Four of these join the crawler's rails to the ends of its two drive screws. Datum: z runs up the arm from the screw's axis; y = 0 is the face toward the drum, y positive toward the crawler's middle.

The rail's end is 30 wide and slopes at 45 degrees, from y 5.7, z 86 to y 41.7, z 122. The axle is 24.8 across, with two flats 17.94 apart and a third 12 above its axis. The flats are 25 long, shared with a 28 wide block on the arm's outer face that needs fixing and locating. The screw must come off downward with the arm left in place.

Worst loads at the axle: 500 N along +y; 300 N when set down, of which 254 N runs up the arm and 159 N sideways; and 8 N m of motor reaction. It lives in sewage and grit. 480 a year.

The 500 N decides the thickness. It bends the arm over the rail's lower edge, 89 above the load, where 22 mm of width remain beside a slot: 500 x 89 / (22 x 9² / 6) = 150 MPa. 6061-T6 yields at 276, so 9 mm holds; 6 mm would reach 337.

The arm is an elbow, 30 wide like the rail's end, milled from solid so that the bend keeps its full strength. It is tumbled and hard anodised.

An 18 mm slot, open at the foot, lets the axle out downward. It seats the third flat at z 12 and takes the motor's reaction on the other two. Its mouth is flared to find the axle.

Four sunk M4 screws on a 19 square hold the arm to the rail, and two 3 mm dowels place it. The outer block gets two M4 threads and two dowels. An 8 x 22 slot runs up to between the lower two rail screws.

The part in FreeCAD (millimetres):

```python
"""Arm. The elbow plate from a rail's end to an axle; y = 0 is its back."""

import math

import FreeCAD as App
import Part
from FreeCAD import Vector

CLEARANCE = {2: 2.2, 2.5: 2.9, 3: 3.4, 4: 4.5, 5: 5.5, 6: 6.6}
COUNTERBORE = {2: 4.2, 4: 8, 5: 9.5}
SLIDE = 0.03  # play of the rail's dowels in the arm's holes
AXLE_FLATS = 18
AXLE_SEAT = 12
FORK_TIP = -11
ARM_T = 9
ARM_W = 30
ARM_BEND = 84
ARM_SLOPE_L = 54
ARM_HOLES_AT = 38
ARM_HOLE_PITCH = 19
ARM_SLOT = (8, 22, 13)  # width, length, and its middle up the slope, less 5
ARM_DOWEL = (3, 10)
LATCH_DOWEL_AT = (10, 18)
LATCH_LIP = (20, 6)
LATCH_SCREW = (9, 58)
SIDES = (1, -1)


def four(x, y):
    return [(x, y), (-x, y), (-x, -y), (x, -y)]


def mirrored(half):
    """A whole outline from its +x half."""
    return [*half, *((-x, y) for x, y in reversed(half))]


def outline(points):
    """The face of a closed polygon."""
    return Part.Face(Part.makePolygon([*points, points[0]]))


def edges_at(shape, centres):
    """The edges of a shape that have their middles at these points."""
    return [e for e in shape.Edges if any(e.CenterOfMass.distanceToPoint(c) < 0.01 for c in centres)]


def hole(at, direction, d, depth):
    return Part.makeCylinder(d / 2, depth, at, direction)


def counterbored(at, direction, d, sunk, depth):
    return hole(at, direction, COUNTERBORE[d], sunk).fuse(hole(at, direction, CLEARANCE[d], depth))


SLOPE = App.Placement(Vector(0, -ARM_T, ARM_BEND), App.Rotation(Vector(1, 0, 0), 45))  # on the front of an arm's sloping end, y up the slope


def slope_point(x, up, behind=0):
    """A point so far up an arm's slope, and behind its front face."""
    return SLOPE.multVec(Vector(x, up, -behind))


BACKWARD = Vector(0, 1, 0)
INTO_SLOPE = SLOPE.Rotation.multVec(Vector(0, 0, -1))
OUT_OF_SLOPE = SLOPE.Rotation.multVec(Vector(0, 0, 1))
ARM_SCREWS = [slope_point(x, ARM_HOLES_AT + y) for x, y in four(ARM_HOLE_PITCH / 2, ARM_HOLE_PITCH / 2)]
ARM_DOWELS = [slope_point(s * ARM_HOLE_PITCH / 2, ARM_HOLES_AT, ARM_T) for s in SIDES]
LATCH_SCREWS = [Vector(s * LATCH_SCREW[0], -ARM_T, LATCH_SCREW[1]) for s in SIDES]
LATCH_DOWELS = [Vector(s * LATCH_DOWEL_AT[0], -ARM_T, LATCH_DOWEL_AT[1]) for s in SIDES]


def axle_slot(width):
    """The slot, open away from the body, that takes an axle's flats through arm and latch block"""
    half = width / 2
    corners = mirrored([(half + 2, FORK_TIP - 1), (half, FORK_TIP + 1), (half, AXLE_SEAT)])
    slot = outline([Vector(x, -LATCH_LIP[0], z) for x, z in corners]).extrude(Vector(0, 2 * LATCH_LIP[0], 0))
    return slot.makeFillet(3.2, edges_at(slot, [Vector(s * half, 0, AXLE_SEAT) for s in SIDES]))


def long_slot():
    """The slot up the middle of the slope."""
    r = ARM_SLOT[0] / 2
    middle = ARM_SLOT[2] + 5
    low = middle - ARM_SLOT[1] / 2 + r
    high = middle + ARM_SLOT[1] / 2 - r
    wire = Part.Wire([
        Part.LineSegment(Vector(r, low, 0), Vector(r, high, 0)).toShape(),
        Part.Arc(Vector(r, high, 0), Vector(0, high + r, 0), Vector(-r, high, 0)).toShape(),
        Part.LineSegment(Vector(-r, high, 0), Vector(-r, low, 0)).toShape(),
        Part.Arc(Vector(-r, low, 0), Vector(0, low - r, 0), Vector(r, low, 0)).toShape(),
    ])
    return Part.Face(wire).extrude(Vector(0, 0, -ARM_T)).transformed(SLOPE.toMatrix())


side = -ARM_W / 2
inner_bend = slope_point(0, ARM_T * math.tan(math.pi / 8), ARM_T).z
part = outline([
    Vector(side, 0, FORK_TIP),
    Vector(side, 0, inner_bend),
    slope_point(side, ARM_SLOPE_L, ARM_T),
    slope_point(side, ARM_SLOPE_L),
    Vector(side, -ARM_T, ARM_BEND),
    Vector(side, -ARM_T, FORK_TIP),
]).extrude(Vector(ARM_W, 0, 0))
part = part.makeFillet(6, edges_at(part, [Vector(0, 0, inner_bend)]))
part = part.makeFillet(15, edges_at(part, [Vector(0, -ARM_T, ARM_BEND)]))
part = part.makeFillet(4, edges_at(part, [slope_point(s * ARM_W / 2, ARM_SLOPE_L, ARM_T / 2) for s in SIDES]))

part = part.cut(axle_slot(AXLE_FLATS))
for at in LATCH_SCREWS:
    part = part.cut(hole(at, BACKWARD, 4, ARM_T))
for at in LATCH_DOWELS:
    part = part.cut(hole(at, BACKWARD, ARM_DOWEL[0], ARM_DOWEL[1] / 2 + 1))
for at in ARM_SCREWS:
    part = part.cut(counterbored(at, INTO_SLOPE, 4, 5, ARM_T))
for at in ARM_DOWELS:
    part = part.cut(hole(at, OUT_OF_SLOPE, ARM_DOWEL[0] + SLIDE, ARM_DOWEL[1] / 2 + 1))
part = part.cut(long_slot())

result = part.removeSplitter()
Part.show(result)
```
